This is the lower, moving member of a telescopic robot arm that pulls moulded parts out of a press. Heights are measured down from its top.

- It runs on two 15 mm guide blocks at its back, centred 35 and 170 mm down, each with four M4 at 38 mm across and 30 mm along.
- The wrist bolts to its lower end, 890 mm down; the wrist's pivot is 260 mm lower still.
- The part is stripped with 50 N at the pivot, square to the guide face. The arm should bend less than 1 mm there.
- Three 6 mm air tubes and a 3 mm lead run down inside and leave at the right, above the wrist.
- A belt clamp, a catch bar and a chain bracket also bolt on, and at the left a switch flag, by two M3 28 mm apart, centred 536 mm down.
- Room: 28 mm either side of the centre line.
- It moves at 2.4 m/s, so weight counts.
- 300 a year.

Stiffness decides this part, not strength. The load acts 980 mm below the lower guide block. A 50 x 50 mm tube with 10 mm sides and 6 mm front and back has 384,000 mm⁴, and it also bends over the 135 mm between the guide blocks: 50 x 980² x (980 + 135) / (3 x 69,000 x 384,000) = 0.67 mm. At 30 mm depth the same walls would bend 2.6 mm.

The thick sides are there for the screws. The M4 threads of the guide blocks, 38 mm apart, run into solid wall, and so do the M5 threads for belt clamp, catch bar and wrist. The 30 x 38 mm hollow takes the tubes and the lead, which leave by a 17.5 mm hole 855 mm down.

At about 267 m a year an extruded profile gives this section with no machining along its length. Each arm is sawn off, then drilled and tapped in a jig.

The model, in build123d:

```python
"""Product arm."""

from itertools import product as every
from build123d import *

RIGHT = (1, 0, 0)
LEFT = (-1, 0, 0)
BACK = (0, 1, 0)
FRONT = (0, -1, 0)
UP = (0, 0, 1)


def pair(pitch, centre=0):
    return centre - pitch / 2, centre + pitch / 2


def grid(*axes):
    """Every point with these coordinates; each is one number or several."""
    return list(every(*(a if isinstance(a, (tuple, list)) else (a,) for a in axes)))


def shifted(points, by):
    return [tuple(Vector(p) + Vector(by)) for p in points]


PITCH = {3: 0.5, 4: 0.7, 5: 0.8, 6: 1, 8: 1.25, 10: 1.5, 12: 1.75}
ARM_GUIDE_H = 24
ARM_BLOCK_ALONG = 30
ARM_BLOCK_ACROSS = 38
FLAG_SCREWS = grid(pair(28), 16, 0)
DOG_SCREWS = pair(18)
ARM_SWITCH = (-45, 27)
PROFILE_W, PROFILE_D, PROFILE_SIDE, PROFILE_FACE = 50, 30, 10, 6
ARM_D = {"product": 50, "runner": PROFILE_D}  # the product arm is deep in the direction in which it strips the part
ARM_BACK = -PROFILE_D / 2 - ARM_GUIDE_H
ARM_AXIS = {arm: ARM_BACK - depth / 2 for arm, depth in ARM_D.items()}
ARM_TOP, ARM_L, ARM_BLOCK_Z, ARM_DOG_Z = 563, {"product": 890, "runner": 965}, (-35, -170), -103  # the last two from the arm's top
ARM_DOG_X, ARM_PORT_Z, ARM_PORT_D = 20, -855, 17.5
CATCH_SCREWS = pair(40)
ARM_CATCH_Z = -225
CREST_SCREWS, CREST_SIDE_SCREW = grid(pair(40), 0, -10), [(PROFILE_W / 2, 3, -10)]


def bosses(points, way, d, length, mode=Mode.ADD):
    with Locations(*(Plane(p, z_dir=way) for p in points)):
        Cylinder(d / 2, length, align=(Align.CENTER, Align.CENTER, Align.MIN), mode=mode)


def holes(points, way, d, depth):
    bosses(points, way, d, depth, Mode.SUBTRACT)


def tapped(points, way, size, depth, pitch=None):
    """Blind threads; the core hole goes three pitches deeper."""
    pitch = pitch or PITCH[size]
    holes(points, way, size, depth)
    holes(points, way, round(size - pitch, 1), depth + 3 * pitch)


def profile_screws(depth, z):
    """In the end of a stage or an arm."""
    return grid(pair(PROFILE_W - PROFILE_SIDE), pair(depth - 14), z)


def arm_profile(depth, length):
    """The extrusion of stages and arms; its thick sides take the screws."""
    with BuildSketch() as section:
        RectangleRounded(PROFILE_W, depth, 1.5)
        RectangleRounded(PROFILE_W - 2 * PROFILE_SIDE, depth - 2 * PROFILE_FACE, 2, mode=Mode.SUBTRACT)
        with Locations(*grid(pair(20), -depth / 2)):
            Circle(0.6, mode=Mode.SUBTRACT)
    extrude(section.sketch, length)


def arm_block_holes(y):
    return [p for z in ARM_BLOCK_Z for p in grid(pair(ARM_BLOCK_ACROSS), y, pair(ARM_BLOCK_ALONG, z))]


arm = "product"

length, depth = ARM_L[arm], ARM_D[arm]
with BuildPart() as tube:
    arm_profile(depth, -length)
    tapped(arm_block_holes(depth / 2), FRONT, 4, 10)
    tapped(grid(ARM_DOG_X, depth / 2, [ARM_DOG_Z + z for z in DOG_SCREWS]), FRONT, 5, 13)
    tapped(grid(CATCH_SCREWS, depth / 2, ARM_CATCH_Z), FRONT, 5, 15)
    tapped(shifted(CREST_SCREWS, (0, -depth / 2, 0)), BACK, 5, 10)
    holes(CREST_SIDE_SCREW, LEFT, 5, PROFILE_W / 2)
    tapped([(-PROFILE_W / 2, ARM_SWITCH[0] - beside - ARM_AXIS[arm], ARM_SWITCH[1] + along - ARM_TOP) for along, beside, _ in FLAG_SCREWS], RIGHT, 3, 7)
    tapped(profile_screws(depth, -length), UP, 5, 13)
    holes([(PROFILE_W / 2, 0, ARM_PORT_Z)], LEFT, ARM_PORT_D, PROFILE_W / 2)  # tubes and sensor lead leave here

result = tube.part
```
